- Links the yaw motor of a drone's camera gimbal to its roll motor. Datum: camera ball's centre; y aft, z up.
- Yaw motor, above: 21 mm across, turning face at z 66.5, with an 8 mm pilot 1 mm high.
- Roll motor: 26 mm across and 11 mm long, foot at y 65, on the y axis, facing forward.
- Both: four M2 threads on a 6 mm radius, at 45°.
- To clear: ball of 46.5 mm radius; yoke 82 mm wide and 20 high, reaching y 54, rolling 45° either way; fixed pin heads at z 76.9 above.
- Thin camera leads run from the yaw motor's hollow shaft to the roll motor and should be sheltered.
- The yaw motor is rated at 0.022 N m and must hold with the aircraft tilted 30°, so mass behind its axis counts.
- Outdoors; 120 a year.

The shortest way round the ball and yoke is flat under the yaw motor, then a slant down to the roll motor. The arm is 18 mm wide, or 21 mm under the yaw motor, and its top stays at z 68.5, 8 mm below the fixed pins.

Each motor bolts to a 4 mm plate, rounded about its axis. The upper plate lies in a 2 mm recess that clears the yaw motor, and its 8 mm bore takes the pilot and lets the leads through.

Everything aft of the yaw axis loads that motor when the aircraft tilts. So the slant is hollowed from its front by a channel 15 mm wide and 5.5 mm deep, leaving side walls of 1.5 mm. The same channel shelters the leads.

7075-T6 makes such thin walls strong, though hardly stiffer than another aluminium alloy would. The profile is milled from the side, the two ends along their motors' axes, and the channel square to the slant.

The part in OpenSCAD (millimetres):

```openscad
// Yaw arm.

$fn = 96;
eps = 0.01;

SCREW_CLEAR = 2.4;  // for M2
YOKE_REAR = 54;
YAW_MOTOR_D = 21;
TILT_MOTOR_L = 11;
GIMBAL_SCREWS = [for (k = [0:3]) 6 * [cos(45 + 90 * k), sin(45 + 90 * k)]];
ROTOR_PILOT = 8;

YAW_W = 18;
YAW_TOP = 68.5;
YAW_T = 6;
YAW_KNEE = 31;
YAW_ELBOW = 20;
YAW_PLATE = 4;
YAW_SEAT = YAW_TOP - YAW_T + YAW_PLATE;
YAW_INNER_KNEE = 26;
YAW_INNER_ELBOW = 14.5;
YAW_R = 4;
CHANNEL_W = 15;
CHANNEL_L = 52;
CHANNEL_DEPTH = 5.5;
CHANNEL_R = 4.5;
YAW_FACE = YOKE_REAR + TILT_MOTOR_L;

// The slant's front face, in y and z
SLANT = [YAW_FACE - YAW_INNER_KNEE, YAW_INNER_ELBOW - YAW_TOP + YAW_T];
SLANT_MIDDLE = [YAW_INNER_KNEE, YAW_TOP - YAW_T] + SLANT / 2;

// Places whose z axis goes into the plate
module at_seat() {
    translate([0, 0, YAW_SEAT]) rotate([180, 0, 0]) children();
}

module at_face() {
    translate([0, YAW_FACE, 0]) rotate([-90, 0, 0]) children();
}

module bore(d, depth, lead = 0) {
    translate([0, 0, -eps]) cylinder(d = d, h = depth + 2 * eps);
    if (lead > 0)
        translate([0, 0, -eps])
            cylinder(r1 = d / 2 + lead + eps, r2 = d / 2, h = lead + eps);
}

module rounded(r) {
    offset(r = r) offset(delta = -r) children();
}

// Everything below and behind a bent line, with rounded knees
module bend(knee, top, back, elbow) {
    low = -30;
    rounded(YAW_R)
        polygon([[low, low], [back, low], [back, elbow], [knee, top], [low, top]]);
}

// The yaw arm from the side, in y and z; its ends stop at the motor axes
module yaw_profile() {
    intersection() {
        difference() {
            bend(YAW_KNEE, YAW_TOP, YAW_FACE + YAW_PLATE, YAW_ELBOW);
            bend(YAW_INNER_KNEE, YAW_TOP - YAW_T, YAW_FACE, YAW_INNER_ELBOW);
        }
        square(100);
    }
}

module channel() {
    translate([0, SLANT_MIDDLE[0], SLANT_MIDDLE[1]])
        rotate([atan2(SLANT[1], SLANT[0]), 0, 0])
            translate([0, 0, -eps])
                linear_extrude(CHANNEL_DEPTH + eps)
                    rounded(CHANNEL_R) square([CHANNEL_W, CHANNEL_L], center = true);
}

difference() {
    union() {
        rotate([90, 0, 90])
            linear_extrude(YAW_W, center = true) yaw_profile();
        at_seat() cylinder(d = YAW_MOTOR_D, h = YAW_PLATE);
        at_face() cylinder(d = YAW_W, h = YAW_PLATE);
    }

    // Room for the yaw motor
    translate([0, 0, YAW_SEAT])
        cylinder(d = YAW_MOTOR_D + 1, h = YAW_TOP - YAW_SEAT + eps);

    channel();

    at_seat() bore(ROTOR_PILOT, YAW_PLATE, 0.3);
    for (p = GIMBAL_SCREWS) {
        at_seat() translate(p) bore(SCREW_CLEAR, YAW_PLATE);
        at_face() translate(p) bore(SCREW_CLEAR, YAW_PLATE);
    }
}
```
